A pool robot's motors and electronics sit in a plastic box that must stay dry at 5 m depth, 0.5 bar outside. Between box and screwed-on cover runs a closed groove for a seal. With the cover tight, the groove is 2.3 mm high and 6.7 mm wide. Its outer edge is a rectangle of 290.8 x 86.8 mm with corners of 12.4 mm radius; on the inside a lip of the cover bounds it. The cover's screws all lie outside the groove. The seal is laid in by hand, must not be pinched by the lip, and is replaced whenever the box is opened. 5,000 boxes are built a year.

A flat ring cut from NBR sheet is the simplest seal here. The groove is flat, and a steel-rule die cuts window and outline in one stroke, so there is no joint to leak, as there would be in a glued cord.

The sheet is 3 mm thick. Closed to 2.3 mm it is squeezed by 0.7/3 = 23%, enough to follow small errors in moulded faces.

Rubber keeps its volume, so it needs room to spread. A ring 4 mm wide grows to about 4 x 3/2.3 = 5.2 mm, and the groove has 6.7 mm. The outline is 288.8 x 84.8 mm. That leaves 1 mm to the outer edge and 1.7 mm to the lip, so it drops in by hand and stays clear when the cover closes.

The part in CadQuery (millimetres):

```python
"""Gasket."""

import cadquery as cq

BOX_X = 143
BOX_Y = 41
BOX_R = 10


def prism(height, inset=0):
    """The rounded box plan, moved inward by inset and extruded to height."""
    return (
        cq.Workplane("XY")
        .rect(2 * (BOX_X - inset), 2 * (BOX_Y - inset))
        .extrude(height)
        .edges("|Z")
        .fillet(BOX_R - inset)
    )


GASKET_T = 3
GASKET_OUT = -1.4
GASKET_IN = 2.6

result = prism(GASKET_T, inset=GASKET_OUT).cut(prism(GASKET_T, inset=GASKET_IN))
```
